This shaft turns the 85° forward swing of an upright hand lever into 3.87 mm of forward plunger travel in an oil-flooded pump, through a needle roller (17 mm bore, 25 mm outside) loaded with 3.2 kN; the plunger must move fastest at 60° of swing, and 300 shafts are needed a year. From the inner wall of a 32 mm crank chamber, toward the lever, it meets a 10 mm needle bearing at -10.3 to -0.3 mm, a thrust washer at 0 to 1, the roller at 1.5 to 21.5, the outer housing's face at 24, a 16 mm needle bearing at 24.3 to 36.3, a lip seal up to 41.5, and a 16 mm hub bore from 42.5 to 59.5 with a 4 mm pin at 54.5, parallel to the lever. No bearing has an inner ring, and stops on the hub take the torque of a hard pull.

Needles run straight on the steel, so all three seats must be hard and ground. I turn the shaft on two axes from 16MnCr5, case-harden it and grind the seats 0.02 mm under 10, 17 and 16 mm.

A 3 mm throw gives 3 × (sin 60° + sin 25°) = 3.87 mm. It is set 60° behind the lever's line, so it points straight up at 60° of swing, where the plunger moves fastest.

The inner bearing takes 3.2 kN × 18.8 / 35.6 = 1.7 kN. At the journal's root, 9.4 mm across in the undercut, that bends with 1.7 kN × 6.5 mm = 11 N m over 81 mm³, or 136 MPa.

The roller slides on over the journal, helped by a chamfer on the eccentric, and a 26 mm web and the thrust washer keep it there. The web's outer face and the eccentric's end face each stand 0.2 mm from housing and thrust washer, so the shaft has 0.4 mm end play.

The part in FreeCAD (millimetres):

```python
"""Eccentric shaft. Needles run on its journal, eccentric and shank. It lies between the thrust washer and, with its web, the housing.
The origin is on the shaft's axis in the middle of the crank chamber, 12 mm from its inner wall. +Z points toward the lever's side, +Y up along the upright lever and +X to the back."""

import FreeCAD as App
import Part
from FreeCAD import Vector
from math import cos, radians, sin, sqrt, tan

UP = Vector(0, 0, 1)
FRONT = Vector(0, -1, 0)
NEEDLE_FIT = 0.02  # a raceway (f6) is this much under its size, and the needles' circle (F6) as much over
EDGE = 0.5  # chamfer
LEAD_IN = 1
UNDERCUT_DEPTH = 0.3  # DIN 509 E
UNDERCUT_W = 2.5
UNDERCUT_R = 0.6
UNDERCUT_ANGLE = 15
PUMP_X = 85
HUB_X = 132
HUB_GAP = 0.5  # from the shaft's end to the bottom of the hub's bore
HUB_BORE_END = 0.5  # the hub's bore ends this far past HUB_X
HUB_PIN_X = 127.5
HUB_PIN_D = 4
THROW = 3  # the eccentric's offset
ECCENTRIC_D = 17
THRUST_WASHER_T = 1
CRANK_ROOM_W = 24
END_PLAY = 0.2
HARDEST_AT = 60  # degrees of swing; the hand then bears down more than it pulls forward, and the press stands at 2 t
THROW_ANGLE = 90 - HARDEST_AT
SHAFT_D = 16
JOURNAL_D = 10
JOURNAL_L = 11.5
ECCENTRIC_RACE_D, SHAFT_RACE_D, JOURNAL_RACE_D = (d - NEEDLE_FIT for d in (ECCENTRIC_D, SHAFT_D, JOURNAL_D))
WEB_D = 26
WEB_T = 2
WEB_FACE = CRANK_ROOM_W / 2 - END_PLAY
SHAFT_END = HUB_X + HUB_BORE_END - HUB_GAP - PUMP_X
ECCENTRIC_FROM = THRUST_WASHER_T - WEB_FACE
ECCENTRIC_TO = WEB_FACE - WEB_T


def turned(corners, *edges):
    """A turned solid from the corners (diameter, z) of its half section, closed by any further edges."""
    outline = Part.makePolygon([Vector(d / 2, 0, z) for d, z in corners])
    return Part.Face(Part.Wire(outline.Edges + list(edges))).revolve(Vector(0, 0, 0), UP, 360)


def raceway(d, start, shoulder):
    """A ground seat of the shaft about its own axis, with the grinding wheel's run-out at its shoulder and a root beyond it."""
    way = 1 if start > shoulder else -1
    root, end = d - 2 * UNDERCUT_DEPTH, shoulder + way * UNDERCUT_W
    ramp = way * UNDERCUT_DEPTH / tan(radians(UNDERCUT_ANGLE))
    foot, inside = root + 2 * UNDERCUT_R, shoulder - way * WEB_T / 2
    round_end = shoulder + way * UNDERCUT_R
    sag = UNDERCUT_R * (1 - 1 / sqrt(2))
    fillet = Part.Arc(
        Vector(root / 2, 0, round_end),
        Vector(root / 2 + sag, 0, shoulder + way * sag),
        Vector(foot / 2, 0, shoulder),
    ).toShape()
    corners = [
        (foot, shoulder),
        (foot, inside),
        (0, inside),
        (0, start),
        (d, start),
        (d, end),
        (root, end - ramp),
        (root, round_end),
    ]
    return turned(corners, fillet)


end = ECCENTRIC_FROM - JOURNAL_L
off_centre = Vector(THROW * cos(radians(THROW_ANGLE)), THROW * sin(radians(THROW_ANGLE)), 0)
journal = raceway(JOURNAL_RACE_D, end, ECCENTRIC_FROM)
eccentric = raceway(ECCENTRIC_RACE_D, ECCENTRIC_FROM, ECCENTRIC_TO).translated(off_centre)
shank = raceway(SHAFT_RACE_D, SHAFT_END, WEB_FACE)
web = Part.makeCylinder(WEB_D / 2, WEB_T, Vector(0, 0, ECCENTRIC_TO))

tip, clear = ECCENTRIC_RACE_D - 2 * EDGE, ECCENTRIC_RACE_D + 2 * EDGE
lead_in = turned([
    (clear, ECCENTRIC_FROM - LEAD_IN),
    (tip, ECCENTRIC_FROM - LEAD_IN),
    (tip, ECCENTRIC_FROM),
    (clear, ECCENTRIC_FROM + 2 * EDGE),
    (clear, ECCENTRIC_FROM - LEAD_IN),
]).translated(off_centre)

shaft = web.fuse(shank).fuse(eccentric).fuse(journal).removeSplitter()
shaft = shaft.cut(lead_in)
rims = [e for e in shaft.Edges if any(abs(e.CenterOfMass.z - z) < 1e-3 for z in (end, SHAFT_END))]
shaft = shaft.makeChamfer(EDGE, rims)
pin_hole = Part.makeCylinder(HUB_PIN_D / 2, 2 * SHAFT_D, Vector(0, SHAFT_D, HUB_PIN_X - PUMP_X), FRONT)

result = shaft.cut(pin_hole)
Part.show(result)
```
